A toothed track belt must not walk off the outer end of its end wheels when the robot turns. A rib in the belt's middle runs in a groove round the wheel, with 1 mm of play on each side; this part is the outer guard on each wheel, and the belt's edge meets it before the rib meets the side of its groove.

Datum is the wheel's axis and its outer end face. The aluminium rim is 138.2 mm over the teeth, with tooth gaps 2.6 mm deep, and is hollow inside 114 mm diameter. Its solid end face may be drilled and tapped. The belt's edge runs 0.5 mm inside that face. The belt's back lies 2 mm above the teeth, and soft blocks as wide as the belt are bonded to it.

The guard must come off to change the belt. It runs in wash water. Make 240 a year.

The guard has to catch the belt's edge yet stay below the blocks on its back. That leaves 2 mm of height. An outside diameter of 142 mm stands 1.9 mm above the teeth, just under the belt's back.

The rib lets the belt come onto the wheel up to 1 mm out, which is 0.5 mm over the ring, and a sharp corner would shave the belt's edge or let it ride up. So the rim has a 1 mm x 45 degree chamfer, which leads the belt back in. 0.9 mm of flat face still stands above the teeth. Both edges have the chamfer, so the ring fits either way round.

The inside diameter is 114 mm, the same as the wheel's hollow, so the ring covers the whole end face and leaves access to the hub.

It is a flat ring, so I laser-cut it from 3 mm 6061 sheet, turn the two chamfers with the ring held by its bore, and then anodise it. Turning it from bar would waste most of the metal. Four 3.4 mm holes for M3 screws lie on a 123 mm circle. There they keep 2.8 mm of ring inside them, and the threads in the wheel stay clear of the tooth gaps.

The part in CadQuery (millimetres):

```python
"""Flange ring."""

import cadquery as cq

SHEET = 3.04
CLEAR = {3: 3.4, 4: 4.5, 5: 5.5, 6: 6.6, 8: 9, 10: 11, 12: 13}
RING_D, DISH_D, RING_SCREW_R = 142, 114, 61.5
RING_LEAD_IN = 1  # the belt can come onto the wheel 0.5 over the ring

result = (
    cq.Workplane("XY")
    .circle(RING_D / 2)
    .extrude(SHEET)
    .edges("%CIRCLE")
    .chamfer(RING_LEAD_IN)  # both edges of the rim, turned after cutting
    .cut(cq.Workplane("XY").circle(DISH_D / 2).extrude(SHEET))
    .cut(cq.Workplane("XY").polarArray(RING_SCREW_R, 0, 360, 4).circle(CLEAR[3] / 2).extrude(SHEET))
)
```
